A toy robot's left foot, shaped as a boot on a roller skate, is split lengthwise, and this is the half facing the other foot, whose own half begins its space 27 mm from the split. Taking the split, the floor and the ankle's upright axis as zero, it shares with the outer half two rollers, 13 mm across and 11.8 mm wide, on 2 by 18 mm axles 24.5 mm fore and aft and 6.5 mm up; an ankle with a 12 by 16 mm key (16 fore and aft) under a 21 mm flange at 28 mm height, and a 12.8 mm neck above a 14.6 mm flange whose top is at 35.7 mm; and two 2.3 by 8 mm screws at 20.2 mm height, 18 mm ahead and 17.5 mm behind, heads on this side. It must survive a 90 N pull on the foot and 850 mm falls; 100,000 a year.

Splitting the foot lengthwise lets axles, rollers and ankle be laid into one half and shut in by the other, with every seat formed straight along the mould's pull. ABS with a 1.8 mm wall takes the falls.

The axles rest in blind 2 mm holes that end 9.2 mm from the split. Both halves together leave 0.4 mm of end play, and no axle end shows for a child to push out. The roller windows are 14.2 mm across and leave 0.2 mm beside each roller.

A 2.4 mm shelf with its top at 28 mm holds the ankle's key and takes a push from above. The boot's collar closes over the upper flange and takes the pull: if the flange's edge is rounded by 0.5 mm, 90 N on the remaining 15 mm² is 6 MPa.

This half has the screws' clearance holes, with the heads 2 mm from the split at the bottom of 4.9 mm wells. The wells open toward the other foot, where they are least seen. Of the four raised wheels along the flank, the middle two are decoration. The outer two also enclose the axle holes, under which the skate alone would leave only about 0.1 mm.

The model, in CadQuery:

```python
"""Left foot inner."""

import math
import cadquery as cq

WALL = 2
DRAFT = 0.6
CLEAR = 2.6  # hole for a 2.3 mm screw
WELL, TUBE = 4.9, 7.3  # the well in which its head lies, and the tube round it
FIT = 0.1
BUSH_NECK_D = 12.8
ANKLE_KEY = (12, 16)
SHELF_Z = 28
SHELF_THICK = 2.4
ROLLER_D, ROLLER_WIDTH, WHEELBASE = 13, 11.8, 49
AXLE_D, AXLE_LENGTH = 2, 18
WINDOW_HALF, WINDOW_D, WINDOW_MOUTH = ROLLER_WIDTH / 2 + 0.2, ROLLER_D + 1.2, 12  # the room for a roller, open toward the foot's end
FOOT_WALL, SKATE_HALF, MOCK_WHEELS, MOCK_WHEEL_D, MOCK_HUB_D = 1.8, 11, 4, 9.6, 5
SKATE_ENDS, SKATE_BOTTOM, FENDER_TOP, FENDER_CROWN, SKATE_EDGE = (-32.6, 27.6), 5.2, 24.4, 3.6, 1.6
DOME = ((0, 9), (15, 9.6, 5), (18.3, 19, 20), (16.2, 30.6, 9), (7, 35.4), (0, 35.6))  # the boot, radius and height
DOME_Y, DOME_STRETCH = 1.5, 1.35
TOE_CAP = ((-1, -27.6, 14, 9.6, 31.6), (5.5, -27.1, 13.6, 9.8, 31.2), (10.6, -25.6, 12.6, 10.4, 30.4), (14.2, -23.2, 11, 11.6, 29.1), (16.6, -19.6, 8.6, 13.6, 27), (18, -13.6, 5, 16.8, 23.8))  # x, front, back, bottom, top
ANKLE_D, ANKLE_TOP, FENDER_Z = 19, 37.8, 9.8
ANKLE_UNDER = ANKLE_TOP - FOOT_WALL - 0.2  # the underside of the boot's collar
FOOT_SCREWS = [(-18, 20.2), (17.5, 20.2)]


def slope(degrees):
    return math.tan(math.radians(degrees))


def polygon(points):
    """A sketch through corners (a, b), or (a, b, radius) where one is rounded."""
    corners = [p[:2] for p in points]
    area = sum(a[0] * b[1] - a[1] * b[0] for a, b in zip(corners, corners[1:] + corners[:1]))
    if area < 0:
        corners.reverse()
    sketch = cq.Sketch().polygon(corners + corners[:1])
    for a, b, radius in (p for p in points if len(p) > 2):
        sketch = sketch.reset().vertices(cq.selectors.NearestToPointSelector((a, b, 0))).fillet(radius)
    return sketch.reset()


def loft(sections):
    """A smooth solid through the outlines of sketches."""
    return cq.Workplane(obj=cq.Solid.makeLoft([section.faces().val().outerWire() for section in sections]))


def turn(points, plane):
    """Revolves corners (radius, height) about the plane's normal."""
    profile_plane = cq.Plane(plane.origin, plane.xDir, plane.yDir * -1)
    return cq.Workplane(profile_plane).placeSketch(polygon(points)).revolve(360, (0, 0, 0), (0, 1, 0))


def post(plane, d, depth, draft=DRAFT):
    """A round post or hole from the plane on, which widens by its draft."""
    return turn([(0, 0), (d / 2, 0), (d / 2 + depth * slope(draft), depth), (0, depth)], plane)


def rib(plane, width, height, depth, draft=DRAFT):
    """A rib, pad or pocket from the plane on, which widens by its draft."""
    grow = depth * slope(draft)
    return (
        cq.Workplane(plane)
        .rect(width, height)
        .workplane(offset=depth)
        .rect(width + 2 * grow, height + 2 * grow)
        .loft(ruled=True)
    )


def key_outline(size, grow=0):
    """A rectangular key or its seat, with draft from the middle of each side."""
    a, b = (size[0] + grow) / 2, (size[1] + grow) / 2
    x, y = a - b * slope(DRAFT), b - a * slope(DRAFT)
    return polygon([(a, 0), (x, y, 0.8), (0, b), (-x, y, 0.8), (-a, 0), (-x, -y, 0.8), (0, -b), (x, -y, 0.8)])


def axle_places():
    return [(s * WHEELBASE / 2, ROLLER_D / 2) for s in (-1, 1)]


def across(x, y, z):
    """The plane in a foot that looks along x."""
    return cq.Plane((x, y, z), (0, 1, 0), (1, 0, 0))


def wheel_places():
    return [(WHEELBASE * (k / (MOCK_WHEELS - 1) - 0.5), ROLLER_D / 2) for k in range(MOCK_WHEELS)]


def skate_outline(inset, out):
    """The skate from the side, with the fender over its toe roller; out runs from 0 at the seam to 1 at the flank."""
    lean = inset + 0.3 * out
    front, back, bottom, top = SKATE_ENDS[0] + lean + 0.7 * out**2, SKATE_ENDS[1] - lean, SKATE_BOTTOM + lean, FENDER_TOP - 1.1 * lean - FENDER_CROWN * out**2
    return polygon([(front, FENDER_Z - 0.6 + lean, 2), (front + 1, top - 4.6 + lean / 2, 6 - inset), (front + 9.6 - lean, top, 4), (back - 4, 17 - lean, 3), (back, bottom, 2), (front + 7, bottom, 3)])


def foot_form(inset=0):
    """The +x half of a foot; with an inset, the room in it."""
    (widest, middle), upright = DOME[2][:2], cq.Plane((0, 0, 0), (-1, 0, 0), (0, 0, 1))
    thin, flat = 1 - inset / widest, 1 - inset / (DOME[-1][1] - middle - 3.4)
    dome = turn([(r * thin, middle + 3.4 + (z - middle - 3.4) * flat, *(c * thin for c in corner)) for r, z, *corner in DOME], upright)
    stretch = cq.Matrix([[1, 0, 0, 0], [0, (DOME_STRETCH - inset / widest) / thin, 0, 0], [0, 0, 1, 0]])
    dome = cq.Workplane(obj=dome.val().transformGeometry(stretch))

    skate = loft([
        skate_outline(inset, out).moved(cq.Location(across(out * (SKATE_HALF - inset + 0.5) - 0.5, 0, 0)))
        for out in (0, 0.5, 1)
    ])
    if inset < SKATE_EDGE - 0.5:
        skate = skate.faces(">X").edges().fillet(SKATE_EDGE - inset)

    sections = []
    for k, (x, front, back, bottom, top) in enumerate(TOE_CAP):
        lean = k / (len(TOE_CAP) - 1) * 1.35  # of the wall, from the seam to the flank
        less, high = inset * math.cos(lean), top - bottom - 2 * inset * math.cos(lean)
        section = cq.Sketch().rect(back - front - 2 * less, high).vertices().fillet(0.44 * high).reset()
        sections.append(section.moved(cq.Location(across(x - inset * math.sin(lean), (front + back) / 2, (top + bottom) / 2))))
    toe_cap = loft(sections)

    ankle = turn([(0, 30), (ANKLE_D / 2 + 0.3 - inset, 30), (ANKLE_D / 2 - inset, ANKLE_TOP - 0.2 - inset, 2.4 - inset), (0, ANKLE_TOP + 0.2 - inset)], upright)
    form = dome.translate((0, DOME_Y, 0)).union(toe_cap).union(ankle).union(skate)
    for y, z in wheel_places():
        r = MOCK_WHEEL_D / 2 - inset
        form = form.union(turn([(0, -1), (r + 0.15, -1), (r, SKATE_HALF + 0.3 - inset, 0.6), (0, SKATE_HALF + 0.3 - inset)], cq.Plane((0, y, z), (0, 0, 1), (1, 0, 0))))
    return form.intersect(cq.Workplane("YZ").rect(200, 200).extrude(100))


def foot_half():
    """The +x half of a foot, which takes the screws' heads."""
    room = foot_form(FOOT_WALL)
    for y, z in FOOT_SCREWS:
        room = room.cut(post(across(0, y, z), TUBE, 20, 1.5))
    for y, z in axle_places():
        room = room.cut(post(across(WINDOW_HALF, y, z), MOCK_WHEEL_D - 3, 6))
    room = room.cut(rib(across(0, 0, SHELF_Z - SHELF_THICK / 2), ANKLE_KEY[1] + 2 * SHELF_THICK, SHELF_THICK, 20))  # shelf that keys and carries the ankle

    half = foot_form()
    for y, z in wheel_places():
        half = half.union(turn([(0, 0), (MOCK_HUB_D / 2, 0), (MOCK_HUB_D / 2 - 0.1, 2.4, 1.9), (0, 2.4)], across(SKATE_HALF, y, z)))
    half = half.cut(room)
    for (y, z), way in zip(axle_places(), (-1, 1)):
        half = half.cut(post(across(0, y, z), WINDOW_D, WINDOW_HALF, -DRAFT))
        half = half.cut(rib(across(0, y + way * WINDOW_MOUTH / 2, FENDER_Z / 2), WINDOW_MOUTH, FENDER_Z, WINDOW_HALF, -DRAFT))
        half = half.cut(post(across(WINDOW_HALF, y, z), AXLE_D, AXLE_LENGTH / 2 + 0.2 - WINDOW_HALF, 0))
    half = half.cut(post(cq.Plane((0, 0, ANKLE_UNDER - 1), (1, 0, 0), (0, 0, 1)), BUSH_NECK_D + FIT, 5, 0))
    key_seat = cq.Workplane("XY", origin=(0, 0, SHELF_Z + 0.5)).placeSketch(key_outline(ANKLE_KEY, FIT)).extrude(-SHELF_THICK - 1)
    half = half.cut(key_seat)
    for y, z in FOOT_SCREWS:
        half = half.cut(post(across(0, y, z), CLEAR, WALL, 0))
        half = half.cut(post(across(WALL, y, z), WELL, 20, 1.5))
    return half


half = foot_half()

result = half.mirror("YZ")
```
